Design the piece that catches the juice under the strainer of a hand press and leads it into a glass. Heights are from the top of the iron ring that carries it.

The ring has an 86 mm opening. Its top is dished, falling inward at 20 degrees from radius 50 mm to radius 44 mm. The strainer is a round cup that drops in from above. It stands at radius 49 mm and passes on up to 4 kN. Its wall is 103.5 mm across at height 7 mm, and it should sit centred without sticking when wet. A hollow rim on it hoods your upper edge, centred at radius 54 mm, with room up to 24.8 mm.

The glass's brim can be as high as 51 mm below the ring's top. Users lift your part out to wash it, and citrus juice runs over it all day. 20,000 a year.

Citrus acid and daily washing call for 304 stainless. At this volume a part with round walls is deep drawn, here from 0.8 mm sheet.

The shelf copies the ring's 20 degree dish. The strainer stands where iron lies right under the sheet, so its load should squeeze the shelf and not bend it. The bends beside the shelf are still the doubtful spot: a cautious estimate has them yield at 1.6 to 1.7 kN, so they need a load test.

An 85 mm spigot locates the funnel in the opening with 0.5 mm all round. Below it the floor slopes to a central 20 mm spout that ends at -34 mm, 17 mm above the tallest glass.

The cup wall is 108 mm outside and 23.5 mm high, so its edge sits under the strainer's rim. Three dimples, 1 mm deep, centre the strainer with about 0.5 mm of play and keep the wet walls apart. Bends have an inside radius of two sheet thicknesses, for drawing.

The model, in OpenSCAD:

```openscad
// Funnel.

$fn = 96;
SPUN_FN = 180;  // facets around the large radii
ARC_STEPS = 6;  // facets along each corner of the sheet

SHELF_R = 50.5;
SHELF_SLOPE = 20;
CUP_D = 108;
CUP_H = 23.5;
CUP_T = 0.8;
CUP_CORNER = 2;
// they centre the strainer and keep the wet walls apart
DIMPLE_D = 7;
DIMPLE_DEPTH = 1;
DIMPLE_Z = 7;
DIMPLE_ANGLE = -67;
DIMPLES = 3;
SPIGOT_D = 85;
SPIGOT_H = 8;
SPOUT_D = 20;
SPOUT_NECK = 28;
SPOUT_END = 34;
DIMPLE_BALL = (pow(DIMPLE_D, 2) / 4 + pow(DIMPLE_DEPTH, 2)) / (2 * DIMPLE_DEPTH);
DIMPLE_X = CUP_D / 2 + DIMPLE_BALL - DIMPLE_DEPTH;

function heading(from, to) = atan2(to.y - from.y, to.x - from.x);

// Unit vector to the right of a heading.
function right(angle) = [sin(angle), -cos(angle)];

// One side of the sheet, to the right of its middle line: the two ends, and the points on each corner's arc.
function sheet_side(line, offset) =
    let (last = len(line) - 1)
    [
        line[0] + right(heading(line[0], line[1])) * offset,
        for (i = [1 : last - 1])
            let (
                u = heading(line[i - 1], line[i]),
                v = heading(line[i], line[i + 1]),
                turn = sign(v - u),
                centre = line[i] - turn * right((u + v) / 2) * CUP_CORNER / cos((v - u) / 2),
                r = CUP_CORNER + turn * offset
            )
            for (k = [0 : ARC_STEPS])
                centre + turn * r * right(u + (v - u) * k / ARC_STEPS),
        line[last] + right(heading(line[last - 1], line[last])) * offset
    ];

function reversed(points) = [for (i = [len(points) - 1 : -1 : 0]) points[i]];

// Sheet of this thickness, turned about the z axis along a line in the XZ plane.
module spun(line, thickness) {
    outer = sheet_side(line, thickness / 2);
    inner = reversed(sheet_side(line, -thickness / 2));
    rotate_extrude($fn = SPUN_FN)
        polygon(concat(outer, inner));
}

// The point at radius r of the cone that lies so far above the ring's dished top.
function on_shelf(above, r) =
    [r, above / cos(SHELF_SLOPE) + (r - SHELF_R) * tan(SHELF_SLOPE)];

// The middle of the sheet, from the spout up to the edge of the cup.
function funnel_line() =
    let (
        half = CUP_T / 2,
        wall = CUP_D / 2 - half,
        spigot = SPIGOT_D / 2 - half,
        spout = SPOUT_D / 2 - half
    )
    [
        [spout, -SPOUT_END],
        [spout, -SPOUT_NECK],
        [spigot, -SPIGOT_H],
        on_shelf(half, spigot),
        on_shelf(half, wall),
        [wall, CUP_H]
    ];

module dimple_balls(r) {
    for (i = [0 : DIMPLES - 1])
        rotate([0, 0, DIMPLE_ANGLE + i * 360 / DIMPLES])
            translate([DIMPLE_X, 0, DIMPLE_Z])
                sphere(r = r);
}

module bulges() {
    intersection() {
        dimple_balls(DIMPLE_BALL + CUP_T);
        cylinder(h = 2 * CUP_H, r = (CUP_D - CUP_T) / 2, center = true, $fn = SPUN_FN);
    }
}

module funnel() {
    difference() {
        union() {
            spun(funnel_line(), CUP_T);
            bulges();
        }
        dimple_balls(DIMPLE_BALL);
    }
}

funnel();
```
